Needed: the front closure of a pressure hull for electronics, at 350 m in the sea (3.5 MPa). All outside cables plug into it. Distances run inward from the tube's end.

- Tube: 130 mm outside. Its bore is 122.2 mm for the first 9.5 mm, tapers to 121 mm at 11.3 mm, and keeps that to 25 mm as the seal face.
- Four M4 countersunk screws come through the tube at 6.5 mm, at 45° to the vertical.
- 18 fittings (16 sockets, a sensor and a valve), M10 x 1 with 12 mm shanks and 14 mm hexagons, each sealing on the outer face.
- Inside, two trays of boards are fixed by M4 screws at (±14, ±26) mm from the axis, and shed their heat here.
- Outside, a zinc anode is fixed by one M4 screw 24.5 mm below the axis.
- No screw may open a path for water.
- 150 a year.

Eighteen fittings set the layout. Twelve stand on an 80 mm circle, 20.7 mm apart, and six in a grid of 19 x 20 mm inside it, so every hexagon is free to turn.

The floor is 15 mm thick, which covers the 12 mm shanks. Taken as a plate held only at the tube's end, 63 mm out, it sees 1.24 x 3.5 x (63 / 15)² = 77 MPa. Through the row of holes, with 9 of every 19 mm left, that becomes about 160 MPa, below the alloy's yield of about 275.

A 25 mm spigot carries two 3 mm O-rings, at 14 and 20 mm. The radial screws sit ahead of them, on a step 0.6 mm larger in radius, so the rings clear the screw holes on their way in. All M4 holes are blind.

6061 is turned in two chuckings, drilled in a jig and hard anodised. The anode's tapped hole is plugged for the anodising and stays bare: the oxide insulates, and the zinc protects the cap only if its screw touches metal. The alloy leads the trays' heat straight to the water.

CAD program (CadQuery, mm):

```python
"""Front cap. Takes every socket of the hull and carries both trays, so that all is wired before the tube goes over it.
Here z runs inward along the hull's axis and y points up; the tube's end lies at z = -163, and the outer face at z = -175."""

import math
import cadquery as cq

SIDES = (-1, 1)  # port, starboard
SLIP = 0.03  # a side, off every spigot that enters a seal bore
LARGE_CORD = 3
SQUEEZE = 0.2
HULL_R = 65
TUBE_WALL = 5
HULL_END, FRONT_FACE, FRONT_FLOOR, SPIGOT_L, SPIGOT_STEP, RADIAL_SCREW_IN, LARGE_GROOVES = -163, -175, 15, 25, (0.6, 9.5), 6.5, (14, 20)
PORT_RING_R = 40
PORT_GRID = (19, 20)
HULL_ANODE_AT = (0, -24.5)
TRAY_SCREW = (14, 26)
COARSE = {4: 0.7}


def seal_groove(face_r, wall_r, z, cord):
    """An O-ring groove about z in the face at face_r that seals on wall_r."""
    root = wall_r - cord * (1 - SQUEEZE)
    a, b = z - cord * 2 / 3, z + cord * 2 / 3
    return [(face_r, a), (root, a), (root, b), (face_r, b)]


def tapped(at, along, size, length):
    """A tapped hole with that length of full thread, drilled two pitches deeper; threads are plain, at their major diameter."""
    step = COARSE[size]
    r, depth = round(size - step, 1) / 2, round(length + 2 * step, 1)
    cutter = (
        cq.Workplane("XZ")
        .polyline([(0, -2), (size / 2, -2), (size / 2, length), (r, length), (r, depth), (0, depth + 0.6 * r)])
        .close()
        .revolve(360, (0, 0, 0), (0, 1, 0))
    )
    return cutter.val().moved(cq.Plane(origin=at, normal=along).location)


HULL_SEAL_R = HULL_R - TUBE_WALL + 0.5
FRONT_BORE_R = 50.5
FRONT_INSIDE = FRONT_FACE + FRONT_FLOOR
TRAY_SCREWS = [(a * TRAY_SCREW[0], b * TRAY_SCREW[1]) for b in (1, -1) for a in SIDES]

root = HULL_END
end = root + SPIGOT_L
r = HULL_SEAL_R - SLIP
step_r, step_l = r + SPIGOT_STEP[0], SPIGOT_STEP[1] - 0.3
wide_r, wide_end = HULL_SEAL_R - 5.5, root + SPIGOT_L / 2

profile = [
    (0, FRONT_FACE),
    (HULL_R, FRONT_FACE),
    (HULL_R, root),
    # The outside of the spigot: a wider step for the screws, so that the O-rings clear their holes on the way in, then two grooves.
    (step_r, root),
    (step_r, root + step_l),
    (r, root + step_l),
    *(p for z in LARGE_GROOVES for p in seal_groove(r, HULL_SEAL_R, root + z, LARGE_CORD)),
    (r, end - 0.8),
    (r - 0.8, end),
    # The inside of the spigot: wide under the grooves, narrower behind the screws.
    (wide_r + 0.5, end),
    (wide_r, end - 0.5),
    (wide_r, wide_end),
    (FRONT_BORE_R + 1, wide_end),
    (FRONT_BORE_R, wide_end - 1),
    (FRONT_BORE_R, FRONT_INSIDE),
    (0, FRONT_INSIDE),
]
body = (
    cq.Workplane("XZ")
    .polyline(profile)
    .close()
    .revolve(360, (0, 0, 0), (0, 1, 0))
    .faces("<Z")
    .edges()
    .fillet(4)
)

# Ports, M10 x 1
front = cq.Workplane("XY", origin=(0, 0, FRONT_FACE))
body = body.cut(front.polarArray(PORT_RING_R, 15, 360, 12).circle(10 / 2).extrude(FRONT_FLOOR + 2))
body = body.cut(front.rarray(*PORT_GRID, 3, 2).circle(10 / 2).extrude(FRONT_FLOOR + 2))

# Radial screws: blind, so that no water passes the O-rings.
for degrees in (45, 135, 225, 315):
    x, y = math.cos(math.radians(degrees)), math.sin(math.radians(degrees))
    body = body.cut(cq.Workplane(obj=tapped((x * step_r, y * step_r, root + RADIAL_SCREW_IN), (-x, -y, 0), 4, 5.5)))

# Tray screws and the anode's screw
for at in TRAY_SCREWS:
    body = body.cut(cq.Workplane(obj=tapped((*at, FRONT_INSIDE), (0, 0, -1), 4, 7.1)))
body = body.cut(cq.Workplane(obj=tapped((*HULL_ANODE_AT, FRONT_FACE), (0, 0, 1), 4, 7.1)))

result = body
```
